A logger's insides must hang from the upper half of a tubular hull, so that they stand bare when the lower half is drawn off downward.

The upper hull ends in a flat face. Above it is a throat 36 mm in diameter and 17 long, opening at 55° to the axis into a 40 mm bore. Below it the lower half has a 40.9 mm bore and a floor 104 mm down, where a foam pad needs 4 mm.

Carry a circuit board of 32 x 78 x 1.6 mm on four screws, 25 x 52 mm apart, and a holder for two AA cells, 58 x 32 x 15 mm, on two screws 20 mm apart. All are 2.2 mm tapping screws. Sensor wires with small plugs come down through the throat; battery wires cross from holder to board. The whole weighs about 0.9 N and must pull out by hand without tools. Ten a year.

Cells go in front and the board behind, on a 2.5 mm spine between two cheeks. That fits both into a 39.8 mm circle, with 1.1 mm of clearance to the lower bore. The body is 100 mm long, from the hull's end face to the foam pad. It is printed in PA12, which is tough enough for spring fingers and needs no mould.

A hollow stem, 35.6 mm outside and 31.6 inside, enters the throat and lets the plugs through. Two fingers, 12 mm wide and 2 thick, are slit from it. Their 0.6 mm barbs spring out behind the throat. Each finger is an arc of the tube, and its inner edges lie 1.8 mm from its neutral axis. Going in, a finger bends 0.6 mm over about 16.4 mm: 3 × 1.8 × 0.6 / 16.4² = 1.2% strain, which PA12 takes repeatedly.

Bosses 3 mm high hold the board off the spine. An 11 x 7 mm window passes the battery wires, and a cut in the foot gives fingers room at the battery plug.

CAD program (CadQuery, mm):

```python
"""Carrier. z = 0 is its foot, the hull's end face lies at z = 100, and the front is toward -y. A spine between two cheeks, from the foot up to a flange. The sensors' leads come down through the hollow stem, which snaps into the pipe."""

import math
import cadquery as cq

LEAD_IN = 1
SOCKET_L = 28
CAP_Z = 288
CAP_H = 33
CAP_FLOOR = CAP_H - SOCKET_L
NECK_Z = CAP_Z + CAP_FLOOR
SEAM_Z = 425
PIPE_Z = SEAM_Z - SOCKET_L
THROAT_D = 36
THROAT_L = 17
THROAT_ANGLE = 55
THROAT_SLOPE = math.tan(math.radians(THROAT_ANGLE))
PAD_FITTED = 4
CARRIER_Z = NECK_Z + PAD_FITTED
CARRIER_D, CARRIER_L, DISC_T = 39.8, PIPE_Z - CARRIER_Z, 2
SPINE_Y, SPINE_T, CHEEK_GAP, CHEEK_W, CHEEK_Y = 3.2, 2.5, 33, 12, 2
STEM_D, STEM_BORE, FINGER_W, FINGER_SLIT, FINGER_ROOT = 35.6, 31.6, 12, 1, 1
BARB, BARB_LAND, BARB_RAMP = 0.6, 0.5, 2.5  # about 20 N to push in and 47 N to pull out, at 1.2% strain, 1700 MPa and a friction of 0.3
BOSS_D, BOSS_H, PILOT_HOLE = 5.5, 3, 1.7
PCB_FOOT = -48
PCB_TOP = 30
PCB_Z = 60
PCB_Y, PCB_HOLES = SPINE_Y + SPINE_T + BOSS_H, [(x, y) for x in (-12.5, 12.5) for y in (-30.5, 21.5)]
SOCKETS = {"Battery": (3, -8, PCB_FOOT), "Probe": (2, -5.5, PCB_TOP), "Sensor": (4, 3.6, PCB_TOP)}  # JST PH: ways, place across the board, edge
LEAD_WINDOW = (11, 7)
HOLDER_Z = 39
HOLDER_HOLES = [(0, -10), (0, 10)]
ON_FLOOR = (True, True, False)


def half_section(*corners):
    """The outline of a turned piece, from corners given as (diameter, z)."""
    return cq.Workplane("XZ").polyline([(d / 2, z) for d, z in corners]).close()


def carrier_stem():
    """z = 0 is the top of the flange. Two fingers are slit from the stem, each with a barb that sits on the slope behind the pipe's throat."""
    barb_z, land_z = THROAT_L - (THROAT_D - STEM_D) / 2 / THROAT_SLOPE, THROAT_L + BARB / THROAT_SLOPE
    tip, top = THROAT_D + 2 * BARB, land_z + BARB_LAND + BARB_RAMP
    barbs = (
        half_section((STEM_BORE, barb_z), (STEM_D, barb_z), (tip, land_z), (tip, land_z + BARB_LAND), (STEM_D - 2 * LEAD_IN, top), (STEM_BORE, top))
        .revolve(360, (0, 0, 0), (0, 1, 0))
        .intersect(cq.Workplane("XY").box(CARRIER_D, FINGER_W, top, centered=ON_FLOOR))
    )
    tube = half_section((STEM_BORE, 0), (STEM_D, 0), (STEM_D, top - LEAD_IN), (STEM_D - 2 * LEAD_IN, top), (STEM_BORE, top)).revolve(360, (0, 0, 0), (0, 1, 0))
    slits = (
        cq.Workplane("XY")
        .workplane(offset=FINGER_ROOT)
        .pushPoints([(0, side * (FINGER_W + FINGER_SLIT) / 2) for side in (-1, 1)])
        .rect(CARRIER_D, FINGER_SLIT)
        .extrude(top)
    )
    return tube.union(barbs).cut(slits)


battery_x = -SOCKETS["Battery"][1]
width, height = LEAD_WINDOW

carrier = cq.Workplane("XY").circle(CARRIER_D / 2).extrude(CARRIER_L).faces("<Z").edges().chamfer(LEAD_IN)

between_discs = cq.Workplane("XY").workplane(offset=DISC_T)
span = CARRIER_L - 2 * DISC_T
spine = between_discs.center(0, SPINE_Y + SPINE_T / 2).rect(2 * CARRIER_D, SPINE_T).extrude(span)
cheeks = (
    between_discs.pushPoints([(side * (CHEEK_GAP + CARRIER_D) / 2, CHEEK_Y) for side in (-1, 1)])
    .rect(CARRIER_D, CHEEK_W)
    .extrude(span)
)
carrier = carrier.cut(between_discs.circle(CARRIER_D).extrude(span).cut(spine).cut(cheeks))

carrier = carrier.cut(cq.Workplane("XY").workplane(offset=CARRIER_L).circle(STEM_BORE / 2).extrude(-DISC_T))
carrier = carrier.union(carrier_stem().translate((0, 0, CARRIER_L)))

# way for the battery leads
carrier = carrier.cut(
    cq.Workplane("XY").box(width, SPINE_T, height, centered=(True, False, False)).translate((battery_x, SPINE_Y, DISC_T))
)
# room for fingers at the battery plug and the board's memory card
carrier = carrier.cut(
    cq.Workplane("XY").box(2 * battery_x + width, CARRIER_D, DISC_T, centered=(True, False, False)).translate((0, PCB_Y, 0))
)

back = cq.Workplane(cq.Plane(origin=(0, SPINE_Y + SPINE_T, 0), xDir=(-1, 0, 0), normal=(0, 1, 0)))
pcb_points = [(x, PCB_Z + y) for x, y in PCB_HOLES]
holder_points = [(x, HOLDER_Z + y) for x, y in HOLDER_HOLES]
carrier = (
    carrier.union(back.pushPoints(pcb_points).circle(BOSS_D / 2).extrude(BOSS_H))
    .union(back.workplane(offset=-LEAD_IN).pushPoints(holder_points).circle(BOSS_D / 2).extrude(BOSS_H))
    .cut(back.pushPoints(pcb_points + holder_points).circle(PILOT_HOLE / 2).extrude(BOSS_H + SPINE_T, both=True))
)

result = carrier
```
